This arm tilts 3° each way on a 20 mm pin and shares a vehicle's weight between a drive wheel and a castor, each pushing up with up to 2.5 kN. From the pin's axis, x to the rear and y up, in mm: the wheel's gearbox has a 70 mm pilot at (215, 7) and eight M8 threads on a 92 mm circle, and must come out downward; the castor's pad, 86 long, has its top at y 27 about x −165; a spring bracket takes 2.15 kN downward at x 72. Clamping rings hold the arm between faces 15 apart, the bearing seat below reaches y −28 within x ±32, webs reach y −30 from x ±38 to ±46, rubber stops 20 across stand at x ±66 with tops at y −52, and a plate covers everything at y 77; 400 a year.

All the joints lie in one plane, so the arm is a laser-cut profile of 15 mm S355. Pin bore, gearbox seat and bolt holes are then cut in one set-up, which keeps the wheel's axis true to the pivot.

The wheel pushes up, so the gearbox needs only the upper half of its 70 mm seat. Below, a fork 71 mm wide stays open and lets it drop out. Six of the eight threads are used; the other two lie in the fork's mouth.

Under the pin the edge arches up to y −25 and stays level as far as x ±46. That clears the seat by 3 mm when level and by 1.3 mm at full tilt. On both sides it comes down to y −48, which meets the stops' outer edges at 3°.

At the pin 69 mm of height remains, less the bore. There 2.5 kN × 215 mm gives about 57 MPa.

The model, in CadQuery:

```python
"""Rocker. About its pivot: x runs back to the drive wheel, y is up. It sits on the gearbox's pilot with a fork, so the gearmotor leaves downward."""

import cadquery as cq

PLATE = 8
BASE_Z = 25
BASE_TOP = BASE_Z + PLATE
WHEEL_D = 200
AXLE_Z = WHEEL_D / 2
ROCKER_T = 15
ROCKER_EYE = 56
PIVOT_Y = -215
PIVOT_H = 60
PIVOT_KEEL = 48
ARCH, ARCH_TOP, ARCH_FOOT = 25, 53, 56  # the arch over the bearing seat and the webs: its depth under the pin, then half its width at the top and at the foot
PIVOT_Z = BASE_TOP + PIVOT_H
PIVOT_D = 20
CASTOR_H = 110
CASTOR_FRONT_Y = -380
PAD_T = 10
GEAR_PILOT = 70
GEAR_CIRCLE = 92
CLEARANCE = {3: 3.4, 4: 4.5, 5: 5.5, 6: 6.6, 8: 9, 10: 11, 16: 17.5}  # ISO 273 medium

ROCKER_AXLE = (-PIVOT_Y, AXLE_Z - PIVOT_Z)
PIVOT_LEAD_IN = 0.8
ARCH_LINE = [(-ARCH_FOOT, -PIVOT_KEEL), (-ARCH_TOP, -ARCH), (ARCH_TOP, -ARCH), (ARCH_FOOT, -PIVOT_KEEL)]
bore = GEAR_PILOT

castor, pad, (axle, rise) = CASTOR_FRONT_Y - PIVOT_Y, CASTOR_H + PAD_T - PIVOT_Z, ROCKER_AXLE

# the plate, with the eye around the axle
rocker = (
    cq.Workplane("XY")
    .workplane(offset=-ROCKER_T / 2)
    .moveTo(axle, -PIVOT_KEEL)
    .lineTo(axle, rise - ROCKER_EYE)
    .threePointArc((axle + ROCKER_EYE, rise), (axle, rise + ROCKER_EYE))
    .polyline(
        [(axle - 60, rise + ROCKER_EYE), (40, 44), (-35, 44), (castor + 55, pad + 28), (castor - 24, pad + 28),
         (castor - 24, pad), (castor + 45, pad), (-80, -PIVOT_KEEL), *ARCH_LINE],
        includeCurrent=True,
    )
    .close()
    .extrude(ROCKER_T)
)
rocker = (
    rocker.edges("|Z")
    .edges(cq.selectors.BoxSelector((castor - 25, pad + 1, -ROCKER_T), (axle - 1, rise + ROCKER_EYE + 1, ROCKER_T)))
    .fillet(20)
)
rocker = (
    rocker.edges("|Z")
    .edges(cq.selectors.BoxSelector((-ARCH_TOP - 1, -ARCH - 1, -ROCKER_T), (ARCH_TOP + 1, -ARCH + 1, ROCKER_T)))
    .fillet(8)
)

# the pivot's bore: H7, with a lead-in on each face
rocker = rocker.faces(">Z").workplane(origin=(0, 0, 0)).hole(PIVOT_D)
rocker = (
    rocker.edges("%CIRCLE")
    .edges(cq.selectors.BoxSelector((-1, -1, -ROCKER_T), (1, 1, ROCKER_T)))
    .chamfer(PIVOT_LEAD_IN)
)

# the fork on the gearbox's pilot
rocker = rocker.faces(">Z").workplane(origin=(axle, rise, 0)).hole(bore)
rocker = (
    rocker.faces(">Z")
    .workplane(origin=(axle, rise, 0))
    .center(0, -ROCKER_EYE)
    .rect(GEAR_PILOT + 1, 2 * ROCKER_EYE)
    .cutBlind(-ROCKER_T)
)

# the upper six of the gearbox's eight holes
rocker = (
    rocker.faces(">Z")
    .workplane(origin=(axle, rise, 0))
    .polarArray(GEAR_CIRCLE / 2, -22.5, 225, 6)
    .hole(CLEARANCE[8])
)

result = rocker
```
